Between a diesel's flywheel and a single-bearing alternator we need a link that is stiff in torsion but gives when the shafts are slightly out of line. It has 6 mm of thickness to fill, and 300 are needed a year.

Outside, it sits in a flywheel recess of 466.7 mm diameter and is held by eight M12 on a 438.15 mm circle. Inside, it sits on a hub pilot of 129.9 mm, against a flange of 250 mm diameter, with eight M16 on a 190 mm circle. Both circles have their holes astride the same centre line.

The link centres the rotor's drive end. Peak torque is 3,150 N m at 1,500 rpm, and each turn flexes it once.

Bending stiffness goes with thickness cubed. Four loose 1.5 mm discs have 4 x 1.5³ = 13.5 against 6³ = 216 for one solid plate, so the pack is 16 times softer out of plane and just as strong in torsion.

Torque hardly loads it. At the edge of the hub flange, radius 125 mm, the shear is 3,150,000 / (2π x 125² x 6) = 5.3 MPa. Repeated flexing is what matters, hence spring steel.

The blank is laser-cut with 13.5 and 17.5 mm clearance holes, because the bolts only clamp. Centring is left to the rim and the bore. These are turned with the discs in a pack, to 466.6 and 130 mm, which leaves 0.1 mm on diameter at each fit.

CAD program (FreeCAD, mm):

```python
"""Drive disc."""

import math

import FreeCAD as App
import Part
from FreeCAD import Vector

Z = Vector(0, 0, 1)
CLEAR = {4: 4.5, 5: 5.5, 6: 6.6, 8: 9, 10: 11, 12: 13.5, 16: 17.5}  # clearance hole by thread
DISC_D = 466.7
DISC_CIRCLE = 438.15
DISC_T = 1.5
HUB_CIRCLE = 190
HUB_PILOT = 130


def polar(r, angle):
    return r * math.cos(math.radians(angle)), r * math.sin(math.radians(angle))


def bolt_circle(d, count, z, start=None):
    """Points on a circle about z, astride the centre lines unless start is given."""
    return [Vector(*polar(d / 2, (180 / count if start is None else start) + 360 * k / count), z) for k in range(count)]


def rods(points, way, d, length):
    return [Part.makeCylinder(d / 2, length, p, way) for p in points]


DISC_FIT = DISC_D - 0.1

# SAE 14 disc
disc = Part.makeCylinder(DISC_FIT / 2, DISC_T)
disc = disc.cut(Part.makeCylinder(HUB_PILOT / 2, DISC_T))
disc = disc.cut(rods(bolt_circle(DISC_CIRCLE, 8, 0), Z, CLEAR[12], DISC_T))
disc = disc.cut(rods(bolt_circle(HUB_CIRCLE, 8, 0), Z, CLEAR[16], DISC_T))

result = disc
Part.show(result)
```
